On the left of a glue dispenser's table drive, a support joins the moving saddle to the table above. Measured from the drive's centre line and the deck's top, the saddle's wing ends 67 mm out, is 8 mm thick from height 12.3 to 20.3, and has three M4 threads in its end at mid-thickness, 27 mm apart. The table's underside is at 38, and its three M5 screws stand 71 mm out, 58 mm apart; the wing's middle thread lies 26 mm behind the middle one. A fixed cover reaches 62.5 mm out, and screw heads stand 2.2 mm above the deck. With 100 N on the table's left edge the support carries 266 N; with it on the right edge, 86 N pulls it upward. Make 300 a year, for indoor use.

The support must set the table's height exactly and take load in both directions. I mill it from 6061 as a block, 12 mm thick, 140 mm long and 29 mm high.

A groove 8.1 mm wide and 2 mm deep takes the end of the wing. Its upper face lies on top of the wing, so the downward 266 N goes through metal contact and the M4 screws only clamp. When the table pulls up, the groove's lower face catches the wing after 0.1 mm. Broken edges of 0.4 mm lead the wing in.

The M4 heads are sunk 4.5 mm into the outer face, leaving 5.5 mm under each. The M5 threads are 12 mm deep and end above the groove. The block clears the cover by 2.5 mm and the screw heads by 6.8 mm.

CAD program (CadQuery, mm):

```python
"""Left riser. Its middle M5 screw stands at x = 0, y = 0, 71 from the drive's centre line, which lies towards +x; +y is the rear. z = 0 is the bench, 140 below the deck's top."""

import cadquery as cq

TABLE_Y = 336
CLEAR = {3: 3.4, 4: 4.5, 5: 5.5, 6: 6.6, 8: 9}  # clearance holes
SINK = {3: 6, 4: 8, 5: 10}
SINK_M4 = 4.5
M5 = 2.5
DEEP = {3: 8, 4: 12, 5: 12}  # blind tapped holes
FIT = 0.1  # play of a tongue in its groove
EDGE = 0.4
DECK = 140
SHELL_T = 1.5
COVER_T = 1.2
PLATE_T = 10  # the table drive's bed
BED_Z = DECK - SHELL_T - COVER_T - PLATE_T  # underside of the drive's bed
RAIL_TOP = 16  # miniature profile rails
SHOULDER_H = 1
ANCHOR_U = -37.8
COVER_Y = 35
Y_MID = 289
NEEDLE_Y = 328
Y_NOW = Y_MID + TABLE_Y - NEEDLE_Y  # at mid-stroke the table's middle lies under the needle
Y_IDLER = COVER_Y + COVER_T - ANCHOR_U
TABLE_T = 12
TABLE_TOP = 190
RISER_T = 12
RISER_L = 140
RISER_LOW = 149
RISER_Y = 9
RISER_PITCH = 58
RISER_GROOVE = 2
WING_T = 8
WING_PITCH = 27
SADDLE_Z = BED_Z + PLATE_T - SHOULDER_H + RAIL_TOP
WING_GROOVE_Z = SADDLE_Z + (WING_T - FIT) / 2  # the risers hang on the wings' upper faces
SADDLE_SHIFT = Y_IDLER + Y_NOW - TABLE_Y - RISER_Y  # of the saddle behind the risers' middle


def register(x, z, length, width, depth):
    """A groove along y in a face towards +x that takes a tongue, with a lead-in on both edges."""
    half = [(x - depth, width / 2), (x - EDGE, width / 2), (x, width / 2 + EDGE)]
    return (
        cq.Workplane("XZ", origin=(0, 0, z))
        .polyline(half + [(u, -v) for u, v in half[::-1]])
        .close()
        .extrude(length / 2, both=True)
    )


def make_left_riser():
    top = TABLE_TOP - TABLE_T
    screws = cq.Workplane("ZY", origin=(-RISER_T / 2, SADDLE_SHIFT, SADDLE_Z + WING_T / 2))
    return (
        cq.Workplane("XY", origin=(0, 0, RISER_LOW))
        .box(RISER_T, RISER_L, top - RISER_LOW, centered=(True, True, False))
        .faces(">Z")
        .workplane(origin=(0, 0, top))
        .rarray(1, RISER_PITCH, 1, 3)
        .hole(2 * M5, DEEP[5])
        .cut(register(RISER_T / 2, WING_GROOVE_Z, RISER_L, WING_T + FIT, RISER_GROOVE))
        .copyWorkplane(screws)
        .rarray(1, WING_PITCH, 1, 3)
        .cboreHole(CLEAR[4], SINK[4], SINK_M4, RISER_T)
    )


result = make_left_riser()
```
